Base of a 1U fibre splice box, 5,000 a year, for indoor racks with 450 mm between posts. Datum: underside, on the centre line, 97 behind the front panel's back face; y forward, mm.

Front panel, 428 wide: back face y 97; M3 threads at x ±205.5, z 9.7/33.7 and x ±64, z 7.5; lip covers top ahead of y 89, its underside sloping down to z 39.1 at the panel; sockets may have nuts down to z 10, except near x ±64. A tug on a patch cord pulls the panel forward with 70 N.

Lid: rests at z 42.4; rear skirt from y -99; latches at x ±190 catch an edge at y -93.5; pockets at x ±176 to ±204 need a stop at y -89.5.

Ears: M4 threads at x ±214, y 80.5, z 10.2/33.2.

Floor: M3 studs (-56,-33), (-16,-33), (75,-14), (111,-14); M4 earth studs (±157,-75), one in the right wall, y -75, z 21.7; 8 mm screw heads pass up at x ±132/±182, y -56.

Cables to 10 mm enter behind those heads at z 15, pulling 100 N each on anchors, whose steel seats are spot-welded to the floor, 19 to each side of the heads and from y -96 to -46.

One blank of 1 mm DC01 makes floor, three walls and all lips. It is laser-cut, folded at a single 1 mm inside radius and powder coated, so 5,000 a year need no dedicated tool.

The side walls wrap 15 mm round the rear corners, inside the rear wall, and are spot-welded there. Lips 9 mm wide carry the lid. The rear lip narrows to 5 mm where the latches catch, and its wide outer ends stop the lid's pockets. It is left out between x 110 and 178 on each side, which makes room for the punch that folds the side walls.

At the front, 15 mm flanges and a 9.5 mm kerb back the panel. Two lugs rise from the kerb to 12.5 mm, between sockets, for the foot screws' nuts.

Two ovals of 74 x 24 mm pass two cables each. Threads come from clinch nuts and studs, since 1 mm sheet holds too few turns. The coat is masked round the three earth studs, so that their toothed washers meet bare steel. The floor has 9 mm holes for the screw heads.

The part in FreeCAD (millimetres):

```python
"""Pan."""

import math

import FreeCAD as App
import Part
from FreeCAD import Vector

WIDTH, DEPTH = 428, 200
HEIGHT = 43.4
T, R = 1, 1  # sheet, inside bend radius
BEND = R + T
GAP, LID_PLAY = 0.3, 0.5  # between coated sheets; fore and aft of the shut lid
RIM, MID = HEIGHT - T, HEIGHT / 2
SIDE = WIDTH / 2
FRONT = DEPTH / 2 - 2  # face of the port panel
PAN_FRONT, PAN_REAR = FRONT - T, -DEPTH / 2 + T + LID_PLAY
RELIEF = BEND + T / 2
LIP = 9
LIP_NOTCH = (110, 178)  # the rear lip leaves room here for the punch that folds the sides
LATCH_LIP, LATCH_LIP_END = 5, 197.5  # it is narrow over the bolts; its wide ends stop the lid's pockets
SIDE_LIP_END, FLANGE_TOP = FRONT - LIP - GAP, RIM - 3.5  # the front corners pass under the panel's lip
WRAP_REAR = PAN_REAR + T + 0.1  # the side walls wrap round the corners, inside the rear wall
WRAP_L = 15  # each wrap is spot-welded to the rear wall, 6 from its top and foot, before the seats go in
FLANGE, KERB = 15, 9.5  # the pan's front flanges, and the floor's upturned edge, below the adapters' M2 nuts
KERB_LUG = (10, 12.5)  # stands between two ports, for a clinch nut
ENTRY, ENTRY_X, ENTRY_Z = (74, 24), 157, 18
FLANGE_SCREWS = [(s * (SIDE - 8.5), MID + dz) for s in (-1, 1) for dz in (-12, 12)]
KERB_SCREWS = [(-64, 7.5), (64, 7.5)]  # hold the panel's foot against a tug on a patch cord
PANEL_SCREWS = FLANGE_SCREWS + KERB_SCREWS
CLINCH = {3: (4.2, 6.3, 1.5), 4: (5.4, 7.9, 2)}  # self-clinching nuts: hole, body, height
EAR_SCREW_Y, EAR_SCREW_Z = -19.5, (-11.5, 11.5)
CLAMP_X = [s * ENTRY_X + dx for s in (-1, 1) for dx in (-25, 25)]
POST_Y, POST_ACCESS = -56, 9  # each cable anchor's screw goes in from below, through a hole in the floor
POSTS = [(x, POST_Y) for x in CLAMP_X]
EARTH_Y = -75
ARMOUR_STUDS = [(s * ENTRY_X, EARTH_Y) for s in (-1, 1)]
STRAP_STUD = (SIDE - T, EARTH_Y, MID)  # for the rack's strap, outside the right wall
TRAY_X, TRAY_Y = -36, -33
TRAY_BOSSES = [(-20, 0), (20, 0)]
SPOOL_X = 93
SPOOL_Y = -14
SPOOL_HOLES = [(-18, 0), (18, 0)]
TRAY_STUDS = [(TRAY_X + x, TRAY_Y + y) for x, y in TRAY_BOSSES]
SPOOL_STUDS = [(SPOOL_X + x, SPOOL_Y + y) for x, y in SPOOL_HOLES]


def folded(*points, t=T, r=R):
    """Section of folded sheet, from the corners of its middle line.

    The bends are square and all turn the same way.
    """
    path = [Vector(*p) for p in points]
    runs = [(b - a).normalize() for a, b in zip(path, path[1:])]
    # centre of each bend, with the directions into and out of it
    bends = [(p + (v - u) * (r + t / 2), u, v) for p, u, v in zip(path[1:], runs, runs[1:])]
    start, end = runs[1] * (t / 2), runs[-2] * (t / 2)
    outer, inner = r + t, r

    # single points are corners, triples are arcs
    stops = [(path[0] - start,)]
    for c, u, v in bends:
        stops.append((c - v * outer, c + (u - v) * (outer / math.sqrt(2)), c + u * outer))
    stops += [(path[-1] + end,), (path[-1] - end,)]
    for c, u, v in reversed(bends):
        stops.append((c + u * inner, c + (u - v) * (inner / math.sqrt(2)), c - v * inner))
    stops.append((path[0] + start,))

    edges = []
    for stop, following in zip(stops, stops[1:] + stops[:1]):
        if len(stop) == 3:
            edges.append(Part.Arc(*stop).toShape())
        edges.append(Part.LineSegment(stop[-1], following[0]).toShape())
    return Part.Face(Part.Wire(edges))


def slot(x, y, z, length, width):
    """Upright face of a level slot, centred on x, y, z."""
    a, r = (length - width) / 2, width / 2
    return Part.Face(Part.Wire([
        Part.LineSegment(Vector(x - a, y, z - r), Vector(x + a, y, z - r)).toShape(),
        Part.Arc(Vector(x + a, y, z - r), Vector(x + a + r, y, z), Vector(x + a, y, z + r)).toShape(),
        Part.LineSegment(Vector(x + a, y, z + r), Vector(x - a, y, z + r)).toShape(),
        Part.Arc(Vector(x - a, y, z + r), Vector(x - a - r, y, z), Vector(x - a, y, z - r)).toShape(),
    ]))


h = T / 2

# side wall with its top lip and its front and rear flanges
y = WRAP_REAR + BEND
side = folded(
    (SIDE - RELIEF, y, h), (SIDE - h, y, h), (SIDE - h, y, RIM - h), (SIDE - LIP, y, RIM - h),
).extrude(Vector(0, PAN_FRONT - BEND - y, 0))
side = side.fuse(
    folded(
        (SIDE - LIP, WRAP_REAR + h, RELIEF),
        (SIDE - h, WRAP_REAR + h, RELIEF),
        (SIDE - h, PAN_FRONT - h, RELIEF),
        (SIDE - FLANGE, PAN_FRONT - h, RELIEF),
    ).extrude(Vector(0, 0, RIM - BEND - RELIEF))
)
# the wrap's weld lap, low enough to swing in under the rear lip
side = side.fuse(
    Part.makeBox(WRAP_L - LIP, T, FLANGE_TOP - RELIEF, Vector(SIDE - WRAP_L, WRAP_REAR, RELIEF))
)
side = side.cut(
    Part.makeBox(2 * FLANGE, 2 * FLANGE, 2 * BEND, Vector(SIDE - FLANGE, SIDE_LIP_END, FLANGE_TOP))
)
for z in EAR_SCREW_Z:
    side = side.cut(
        Part.makeCylinder(
            CLINCH[4][0] / 2, T, Vector(SIDE - T, DEPTH / 2 + EAR_SCREW_Y, MID + z), Vector(1, 0, 0)
        )
    )

# floor and kerb
pan = Part.makeBox(
    WIDTH - 2 * BEND, PAN_FRONT - PAN_REAR - 2 * BEND, T, Vector(BEND - SIDE, PAN_REAR + BEND, 0)
)
pan = pan.fuse(side).fuse(side.mirror(Vector(0, 0, 0), Vector(1, 0, 0)))
x = SIDE - FLANGE - GAP
pan = pan.fuse(
    folded(
        (-x, PAN_FRONT - RELIEF, h), (-x, PAN_FRONT - h, h), (-x, PAN_FRONT - h, KERB),
    ).extrude(Vector(2 * x, 0, 0))
)
for x, z in KERB_SCREWS:
    pan = pan.fuse(
        Part.makeBox(KERB_LUG[0], T, KERB_LUG[1] - KERB, Vector(x - KERB_LUG[0] / 2, PAN_FRONT - T, KERB))
    )

# rear wall, and its lip between the side lips
x = SIDE - RELIEF
pan = pan.fuse(
    folded(
        (-x, PAN_REAR + RELIEF, h), (-x, PAN_REAR + h, h), (-x, PAN_REAR + h, RIM - BEND),
    ).extrude(Vector(2 * x, 0, 0))
)
x = SIDE - LIP - GAP
pan = pan.fuse(
    folded(
        (-x, PAN_REAR + h, RIM - RELIEF), (-x, PAN_REAR + h, RIM - h), (-x, PAN_REAR + LIP, RIM - h),
    ).extrude(Vector(2 * x, 0, 0))
)
pan = pan.removeSplitter()
for s in (-1, 1):
    length = LIP_NOTCH[1] - LIP_NOTCH[0]
    x = s * sum(LIP_NOTCH) / 2 - length / 2
    pan = pan.cut(Part.makeBox(length, 2 * LIP, 2 * BEND, Vector(x, PAN_REAR - LIP, RIM - BEND)))
for s in (-1, 1):
    length = LATCH_LIP_END - LIP_NOTCH[1]
    x = s * (LIP_NOTCH[1] + LATCH_LIP_END) / 2 - length / 2
    pan = pan.cut(
        Part.makeBox(length, 2 * (LIP - LATCH_LIP), 2 * BEND, Vector(x, PAN_REAR + LATCH_LIP, RIM - BEND))
    )

# corner reliefs
for x in (-SIDE, SIDE):
    for y in (WRAP_REAR, PAN_FRONT):
        pan = pan.cut(
            Part.makeBox(2 * RELIEF, 2 * RELIEF, 2 * RELIEF, Vector(x - RELIEF, y - RELIEF, -RELIEF))
        )

# cable entries
for x in (-ENTRY_X, ENTRY_X):
    pan = pan.cut(slot(x, PAN_REAR, ENTRY_Z, *ENTRY).extrude(Vector(0, T, 0)))

# holes for clinch nuts, studs and the cable anchors' screws
for x, z in PANEL_SCREWS:
    pan = pan.cut(Part.makeCylinder(CLINCH[3][0] / 2, T, Vector(x, PAN_FRONT - T, z), Vector(0, 1, 0)))
for d, places in ((3, TRAY_STUDS + SPOOL_STUDS), (4, ARMOUR_STUDS), (POST_ACCESS, POSTS)):
    for x, y in places:
        pan = pan.cut(Part.makeCylinder(d / 2, T, Vector(x, y, 0)))
pan = pan.cut(Part.makeCylinder(4 / 2, T, Vector(*STRAP_STUD), Vector(1, 0, 0)))

result = pan.removeSplitter()
Part.show(result)
```
